We need the hollow shaft that carries the drive pulleys round a milling spindle. The spindle, 28 mm over its splines, slides and turns freely inside.

Heights count up from the underside of the lower bearing. That bearing, a 6008 (40 x 68 x 15), fills 0 to 15. Two pulleys with 40 mm bores follow, from 15 to 100 and from 100 to 184. A 6007 (35 x 62 x 14) sits from 184 to 198, and an M35 x 1.5 nut, 9 high, above it. Below, a coupling half with six dogs 6 high, 52 across and with a 32 mm bore, comes up to -5 when engaged, and this shaft must drive it directly. The lower bearing is fitted over the top end.

Speed reaches 5,000 rpm. A hand brake on the upper pulley gives the highest torque, 30 N m. Grease below, dry above. 300 a year.

The spindle sets the inside at 29 mm and the bearings set the outside at 40, which leaves a wall of 5.5. A usual 12 x 8 key would sink 5 into it. I use low keys, 8 x 5, sunk 3.1, so 2.4 mm remains. At 30 N m the upper one bears with 1,500 N on 10 x 1.9 mm, or 79 N/mm2.

The shaft is turned from 42CrMo4 tube. Six dogs are milled in its 52 mm foot and hardened, and the seats are ground. The dogs' gaps are 6 deep and end 0.2 above the coupling's face.

A 48 mm shoulder at zero carries the lower bearing. The nut clamps both bearings and both pulleys down on it, because the 35 mm seat starts at 183, one below the pulley's end. Above the lower bearing the shaft is 39.98, so that the bearing slides over the long pulley seat and is pressed only onto its own. Cones at the upper steps lead the parts on.

The part in OpenSCAD (millimetres):

```openscad
// Pulley hub. The underside of the lower bearing lies at z = 250, so each z is the brief's height plus 250.

$fn = 96;

eps = 0.01;

LEAD_IN = [0.5, 1.5];  // the cone that starts a fit: on the radius, and along the axis

GEAR_CASE_Z = [167, 250];
DOG_FACE = [239, 245];
TOP_BEARING = 434;
BEARING_6008 = [40, 68, 15];  // bore, outside diameter, width

// the parallel keys on the +x side, with round ends
KEY_WIDTH = 8;
KEY_HEIGHT = 5;
KEY_LENGTH = 18;
KEY_SUNK = 3.1;
KEY_SHAFT = 40;
TIMING_KEY_Z = 283;
PULLEY_KEY_Z = 400;

PULLEY_SEAT_D = 39.98;  // the lower bearing slides freely over the pulleys' seat, and is pressed only onto its own
HUB_SEAT_END = GEAR_CASE_Z[1] + BEARING_6008[2];
HUB_START = DOG_FACE[0] + 0.2;
HUB_END = TOP_BEARING + 23;
HUB_BORE = 29;

function polar(r, angle) = [r * cos(angle), r * sin(angle)];

// The end of a shaft's seat that looks along +z, with its lead-in cone.
function seat_end(d, z) = [[d / 2, z - LEAD_IN[1]], [d / 2 - LEAD_IN[0], z]];

module sleeve() {
    rotate_extrude()
        polygon(concat(
            [
                [HUB_BORE / 2, HUB_START],
                [52 / 2, HUB_START],
                [52 / 2, GEAR_CASE_Z[1] - 1],
                [48 / 2, GEAR_CASE_Z[1] - 1],
                [48 / 2, GEAR_CASE_Z[1]],
                [BEARING_6008[0] / 2, GEAR_CASE_Z[1]],
                [BEARING_6008[0] / 2, HUB_SEAT_END],
                [PULLEY_SEAT_D / 2, HUB_SEAT_END]
            ],
            seat_end(PULLEY_SEAT_D, TOP_BEARING - 1),
            [[35 / 2, TOP_BEARING - 1]],
            seat_end(35, HUB_END),
            [[HUB_BORE / 2, HUB_END]]
        ));
}

// The gaps of a dog clutch out to radius r; this shaft has phase 0.5, and the coupling 0.
module dogs(count, r, start, end, phase = 0) {
    half = 90 / count + 0.15;
    for (k = [0 : count - 1])
        translate([0, 0, start])
            rotate([0, 0, 360 * (k + phase) / count])
                linear_extrude(end - start)
                    polygon([
                        polar(2, -half),
                        polar((r + 1) / cos(half), -half),
                        polar((r + 1) / cos(half), half),
                        polar(2, half)
                    ]);
}

// The seat of a key with its middle at z.
module keyseat(z) {
    translate([KEY_SHAFT / 2 - KEY_SUNK, 0, z])
        rotate([0, 90, 0])
            linear_extrude(KEY_HEIGHT)
                hull()
                    for (side = [-1, 1])
                        translate([side * (KEY_LENGTH - KEY_WIDTH) / 2, 0])
                            circle(d = KEY_WIDTH);
}

module hub() {
    difference() {
        sleeve();
        dogs(6, 26, HUB_START - eps, DOG_FACE[1] + 0.2, phase = 0.5);
        keyseat(TIMING_KEY_Z);
        keyseat(PULLEY_KEY_Z);
    }
}

hub();
```
